For the last gear pair but one of a model servo, 1,500 a year, we need the wheel that a 17-tooth pinion drives at 3.18:1 (module 0.4, +0.25 shift, 14.3 mm centres), with 3.8 N m on the wheel at stall and little free play. Heights count from the wheel's underside: the driving pinion ends at 2.2 mm, a ball bearing starts at 3.0 mm, and other gears turn 1 mm below. A shaft collar of 9.2 mm stands 16.3 mm away, and from below the wheel receives a 19-tooth pinion of module 0.5 and +0.63 shift, whose teeth are turned down to 10.2 mm.

3.18 x 17 sets 54 teeth, and a 22.4 mm outside diameter. That passes the shaft collar at 16.3 - 11.2 - 4.6 = 0.5 mm.

At stall the teeth carry 3.8 N m / 10.8 mm = 352 N over the 2.2 mm where the pinion overlaps them. That is 352 / (2.2 x 0.4) = 400 MPa before the form factor, so the wheel is hobbed from 16MnCr5 and case hardened. I make it 2.5 mm thick, which covers the pinion's end and stays 0.5 mm below the bearing.

To keep the play low, each tooth is thinned by only 0.01 mm. The 19-tooth pinion enters a broached hole of its own tooth shape, with a lead-in on the underside. The flanks take the torque, and a press of 0.02 mm on the 10.2 mm diameter keeps the two together. The upper face has a shallow recess, 18.4 mm wide and 0.3 mm deep.

The model, in CadQuery:

```python
"""Third wheel."""

import math
import cadquery as cq

LEAD_IN = 0.3

FINE_THINNING = 0.01  # in the last two meshes, whose backlash the horn feels
# module, teeth, shift, outside diameter, thinning of each tooth for backlash
THIRD_WHEEL = (0.4, 54, 0, 22.4, FINE_THINNING)
THIRD_PINION = (0.5, 19, 0.63, 11.1, FINE_THINNING)
PRESSURE_ANGLE, TOOTH_CHAMFER = 20, 0.15
THIRD_WHEEL_T = 2.5
RECESS_D = 18.4
RECESS_DEPTH = 0.3
THIRD_STUB = (10.2, 9.5, 0.02, LEAD_IN)


def tooth_gaps(gear, height):
    """All the gaps of an involute gear. A tooth lies on +x."""
    module, teeth, shift, tip, thinning = gear
    alpha, pitch = math.radians(PRESSURE_ANGLE), module * teeth / 2
    base, root = pitch * math.cos(alpha), pitch + module * (shift - 1.25)
    width = module * (math.pi / 2 - 2 * shift * math.tan(alpha)) + thinning
    start, end = max(base, root + 0.15 * module), tip / 2 + 0.05 * module

    def flank(r):
        roll = math.acos(base / r)
        turn = width / (2 * pitch) + (math.tan(roll) - roll) - (math.tan(alpha) - alpha)
        return r * math.cos(turn), r * math.sin(turn)

    left = [flank(start + (end - start) * share) for share in (0, 0.15, 0.4, 0.7, 1)]
    right = [(x, -y) for x, y in left]
    gap = (
        cq.Workplane("XY")
        .moveTo(*left[0])
        .spline(left[1:], includeCurrent=True)
        .lineTo(end + module, 0)
        .lineTo(*right[-1])
        .spline(right[-2::-1], includeCurrent=True)
        .threePointArc((root, 0), left[0])
        .close()
        .extrude(height)
        .val()
    )
    return (
        cq.Workplane("XY")
        .polarArray(0, 180 / teeth, 360, teeth)
        .eachpoint(lambda loc: gap.moved(loc))
    )


def serration(pinion, stub, height):
    """The room in a wheel for the turned-down teeth of its pinion."""
    return (
        cq.Workplane("XY")
        .circle((stub[0] - stub[2]) / 2)
        .extrude(height)
        .cut(tooth_gaps(pinion, height))
    )


def stub_mouth(stub):
    """The diameter at which the lead-in of a wheel's serrated hole begins."""
    return stub[1] + 2 * stub[3]


tip_r = THIRD_WHEEL[3] / 2
bore_r = THIRD_STUB[1] / 2

# The blank, with its chamfers, recess, bore and 90 degree lead-in
wheel = (
    cq.Workplane("XZ")
    .polyline(
        [
            (stub_mouth(THIRD_STUB) / 2, 0),
            (tip_r - TOOTH_CHAMFER, 0),
            (tip_r, TOOTH_CHAMFER),
            (tip_r, THIRD_WHEEL_T - TOOTH_CHAMFER),
            (tip_r - TOOTH_CHAMFER, THIRD_WHEEL_T),
            (RECESS_D / 2, THIRD_WHEEL_T),
            (RECESS_D / 2 - RECESS_DEPTH, THIRD_WHEEL_T - RECESS_DEPTH),
            (bore_r, THIRD_WHEEL_T - RECESS_DEPTH),
            (bore_r, LEAD_IN),
        ]
    )
    .close()
    .revolve(360, (0, 0, 0), (0, 1, 0))
)
wheel = wheel.cut(serration(THIRD_PINION, THIRD_STUB, THIRD_WHEEL_T))
wheel = wheel.cut(tooth_gaps(THIRD_WHEEL, THIRD_WHEEL_T))

result = wheel
```
